The output shaft of a wing servo, with its gear. 3,000 a year. Heights in millimetres from the lower bearing's underside.

1. Bearings: 3 × 6 × 2 from 0; 5 × 8 × 2 from 10.4. The shaft must slide out upwards for service.
2. Driving pinion: 11 teeth, module 0.3, 25°, shift +0.5, centres 5.85, ratio 28:11; its teeth stand from 7.66 to 10.28.
3. On the pinion's axis, wheels of up to 4.2 radius turn at 4.52 to 5.02 and 6.06 to 7.66. They are in place before this shaft.
4. Sensor rotor, below −0.7: D hole 2.78, flat 0.69 from the axis, 2.2 deep. At mid-travel, where the shaft is put in, this flat faces away from the pinion.
5. Stop pin: 1.6 × 5, pressed in crosswise at 3.15, reaching 4.1, on the flat's side.
6. Horn: 25-tooth spline, 4.95 over 4.4, M2.5 screw, ending at 16.3; the case ends at 12.8.
7. Room round the gear: 9 wide. Stall torque: 0.59 N m.

One piece from sensor to horn leaves no joint to work loose, so I turn it from 16MnCr5 bar. The 28 teeth are hobbed and case hardened, and the whole is nickel plated. The journals are ground last, through the nickel, to 0.005 mm under the bearing bores so that the shaft slides out: 3 µm of nickel on a finished journal would add 0.006 mm and take up that play.

The wheels alongside come within 1.65 mm of the axis. Above the hub the shaft is therefore a waist of 3.1 mm diameter. The hub itself is 3.8 mm, to stand on the lower inner ring. It couldn't pass those wheels, so one side has a flat 1.57 mm from the axis.

The stop pin sits in a blind hole 2.8 mm deep in that hub, which stays soft for the press.

Its 2.5 mm face carries 140 N. The spline runs out into a 4.3 mm groove. Torsion is worst in the waist: about 100 MPa at the stop. The lower end is 2.8 mm with one flat, a light press in the sensor.

CAD program (build123d, mm):

```python
"""Output gear. Its origin is on the axis at the sensor end, 2.6 mm below the lower bearing's underside; the heights named here count from the foot of the case, 23.7 mm below that underside."""

from math import acos, cos, pi, radians, sin, tan
from typing import NamedTuple
from build123d import *

WIDTH = 10
TOP = 36.5
LEAD_IN, SMALL_LEAD = 0.3, 0.15  # the small one where a wall or seat is short
SLOT_HEAD = 26


class Teeth(NamedTuple):
    """Involute spur teeth; shift and addendum are in modules, and each tooth is thinned by its share of the backlash."""

    module: float
    count: int
    shift: float
    thinning: float
    addendum: float = 1

    @property
    def pitch(self):
        return self.module * self.count / 2

    @property
    def tip(self):
        return self.pitch + self.module * (self.addendum + self.shift)

    @property
    def root(self):
        return self.pitch - self.module * (1.25 - self.shift)


def involute(angle):
    return tan(angle) - angle


def mate(pinion, count, centres):
    """The wheel of so many teeth that meshes with the pinion at that centre distance."""
    press, teeth = radians(PRESSURE_ANGLE), pinion.count + count
    running = acos(pinion.module * teeth / 2 * cos(press) / centres)
    shifts = (involute(running) - involute(press)) * teeth / 2 / tan(press)
    return Teeth(pinion.module, count, round(shifts - pinion.shift, 3), pinion.thinning)


MODULE, PRESSURE_ANGLE = 0.3, 25
PINIONS = [Teeth(MODULE, *row) for row in ((7, 0.55, 0.01, 0.8), (8, 0.55, 0.01, 0.8), (9, 0.6, 0.01, 0.8), (9, 0.55, 0.006, 0.85), (11, 0.5, 0.006, 0.9))]
CENTRES = [4.2, 5.25, 5.25, 5.25, 5.85]
WHEELS = [mate(*mesh) for mesh in zip(PINIONS, (22, 28, 27, 27, 28), CENTRES)]
FACES = [0.5, 0.5, 0.8, 1.6, 2.5]
WHEEL_GAP = 0.12
SHIM_T = 0.1
DECK_A = SLOT_HEAD + 1.5  # gear deck over the motor
LEVELS = [DECK_A + SHIM_T + sum(FACES[:k]) + k * WHEEL_GAP for k in range(5)]  # undersides of the wheels
CEILING_B = LEVELS[4] + FACES[4] + WHEEL_GAP
PIN_EDGE = 0.1
SPLINE_D, SPLINE_ROOT, SPLINE_TEETH, SPLINE_LAND = 4.95, 4.4, 25, 0.1
SPLINE_TOP, CROWN_D, CROWN_H = TOP + 3.5, 4.1, 0.6
NECK_D, NECK_H = 4.3, 0.5  # the spline runs out into this groove
HORN_THREAD = 2.5
HORN_MOUTH = 2.8
HORN_DEPTH, HORN_DRILL, HORN_DRILL_DEPTH = 4.5, 2.05, 6
UPPER_BEARING, LOWER_BEARING = (5, 8, 2), (3, 6, 2)
UPPER_BEARING_Z, LOWER_BEARING_Z = CEILING_B, 23.7
UPPER_SEAT_Z, SHOULDER_Z = UPPER_BEARING_Z + UPPER_BEARING[2], LOWER_BEARING_Z + LOWER_BEARING[2]
OUTPUT_FLOAT = 0.05
UPPER_JOURNAL, LOWER_JOURNAL = (size[0] - 0.005 for size in (UPPER_BEARING, LOWER_BEARING))  # g5: the shaft slides out for a change of gears
UNDERCUT_L, UNDERCUT_DEPTH = 0.4, 0.08  # at the ground shoulders
WAIST_D, COLLAR_D = 3.1, 5.6
HUB_D, HUB_FLAT, HUB_TOP = 3.8, 1.57, 28  # the lower bearing's abutment; it turns under the second wheel, and passes that wheel by a flat as it is put in
STOP_D = 1.6
STOP_L = 5
STOP_REACH = 4.1
STOP_HOLE = STOP_D - 0.02  # the hub is left soft
STOP_Z, STOP_DEPTH = (SHOULDER_Z + HUB_TOP) / 2, HUB_D / 2 + STOP_L - STOP_REACH
POT_TOP = 23
STUB_D = 2.8
STUB_FLAT = 0.7
STUB_Z, FLAT_TOP = POT_TOP - 1.9, POT_TOP + 0.3


def strip(x0, x1, width, radius=0, y=0):
    """A rectangle from x0 to x1."""
    with BuildSketch() as plan:
        with Locations(((x0 + x1) / 2, y)):
            RectangleRounded(x1 - x0, width, radius) if radius else Rectangle(x1 - x0, width)
    return plan.sketch


def toothed(teeth):
    """The outline of a gear, with a tooth on +x."""
    press = radians(PRESSURE_ANGLE)
    base = teeth.pitch * cos(press)
    half = (pi / 2 + 2 * teeth.shift * tan(press) - teeth.thinning / teeth.module) / teeth.count + involute(press)
    start = max(base, teeth.root)
    radii = [start + (teeth.tip - start) * f for f in (0, 0.1, 0.35, 0.65, 1)]
    flank = [(r, half - involute(acos(base / r))) for r in radii]
    foot, step = flank[0][1], 2 * pi / teeth.count
    polar = lambda r, a: (r * cos(a), r * sin(a))
    with BuildSketch() as plan:
        with BuildLine():
            for mid in (k * step for k in range(teeth.count)):
                for side in (-1, 1):
                    Spline([polar(r, mid + side * a) for r, a in flank])
                    if base > teeth.root:
                        Line(polar(teeth.root, mid + side * foot), polar(base, mid + side * foot))
                ThreePointArc(*(polar(teeth.tip, mid + side * flank[-1][1]) for side in (-1, 0, 1)))
                ThreePointArc(*(polar(teeth.root, mid + a) for a in (foot, step / 2, step - foot)))
        make_face()
    return plan.sketch


def lower_profile(stock=0):
    """(radius, height) from the output gear's lower end to the top of its hub: sensor stub, journal and hub. The stock lies on the journal."""
    stub, journal, hub = STUB_D / 2, LOWER_JOURNAL / 2, HUB_D / 2
    under = journal - UNDERCUT_DEPTH
    return [(stub - LEAD_IN, STUB_Z), (stub, STUB_Z + LEAD_IN), (stub, FLAT_TOP), (journal + stock, LOWER_BEARING_Z), (journal + stock, SHOULDER_Z - UNDERCUT_L),
            (under, SHOULDER_Z - UNDERCUT_L / 2), (under, SHOULDER_Z), (hub, SHOULDER_Z), (hub, HUB_TOP)]


def upper_profile(stock=0):
    """(radius, height) from the output gear's upper end down to the rim of its wheel: crown, spline, journal and collar."""
    spline, journal, collar = SPLINE_D / 2 + 0.005, UPPER_JOURNAL / 2, COLLAR_D / 2
    under, shoulder, over = journal - UNDERCUT_DEPTH, UPPER_BEARING_Z - OUTPUT_FLOAT, LEVELS[4] + FACES[4]
    return [(CROWN_D / 2, SPLINE_TOP), (spline, SPLINE_TOP - CROWN_H), (spline, UPPER_SEAT_Z), (journal + stock, UPPER_SEAT_Z - SMALL_LEAD), (journal + stock, shoulder + UNDERCUT_L),
            (under, shoulder + UNDERCUT_L / 2), (under, shoulder), (collar, shoulder), (collar, over), (WHEELS[4].tip, over)]


def spline_points():
    """Corners of the serration, with a land on each tip and in each root."""
    step, tip, root = 2 * pi / SPLINE_TEETH, SPLINE_D / 2, SPLINE_ROOT / 2
    tooth = (tip, -SPLINE_LAND / 2 / tip), (tip, SPLINE_LAND / 2 / tip), (root, step / 2 - SPLINE_LAND / 2 / root), (root, step / 2 + SPLINE_LAND / 2 / root)
    return [(r * cos(k * step + a), r * sin(k * step + a)) for k in range(SPLINE_TEETH) for r, a in tooth]


z = lambda height: height - STUB_Z
waist = (WAIST_D / 2, HUB_TOP), (WAIST_D / 2, LEVELS[4]), (WHEELS[4].tip, LEVELS[4])
with BuildPart() as gear:
    with BuildSketch(Plane.XZ):
        Polygon(*[(r, z(height)) for r, height in ((0, STUB_Z), *lower_profile(), *waist, *upper_profile()[::-1], (0, SPLINE_TOP))], align=None)
    revolve(axis=Axis.Z)
    with BuildSketch(Plane.XY.offset(z(LEVELS[4]))):
        Circle(WIDTH / 2)
        add(toothed(WHEELS[4]), mode=Mode.SUBTRACT)
    extrude(amount=FACES[4], mode=Mode.SUBTRACT)
    with BuildSketch(Plane.XY.offset(z(UPPER_SEAT_Z))):
        Circle(WIDTH / 2)
        Circle(NECK_D / 2, mode=Mode.SUBTRACT)
    extrude(amount=NECK_H, mode=Mode.SUBTRACT)
    with BuildSketch(Plane.XY.offset(z(SPLINE_TOP))):
        Circle(WIDTH / 2)
        Polygon(*spline_points(), align=None, mode=Mode.SUBTRACT)
    extrude(amount=UPPER_SEAT_Z + NECK_H / 2 - SPLINE_TOP, mode=Mode.SUBTRACT)
    with Locations((0, 0, z(SPLINE_TOP))):
        CounterSinkHole(HORN_THREAD / 2, HORN_MOUTH / 2, HORN_DEPTH, 90)
        Hole(HORN_DRILL / 2, HORN_DRILL_DEPTH)
    extrude(strip(-STUB_D, -STUB_FLAT, WIDTH), z(FLAT_TOP), mode=Mode.SUBTRACT)
    extrude(strip(HUB_FLAT, HUB_D, WIDTH), z(HUB_TOP), mode=Mode.SUBTRACT)
    with Locations(Plane((-HUB_D / 2, 0, z(STOP_Z)), (0, 0, 1), (-1, 0, 0))):
        CounterSinkHole(STOP_HOLE / 2, STOP_D / 2 + PIN_EDGE, STOP_DEPTH, 90)

result = gear.part
```
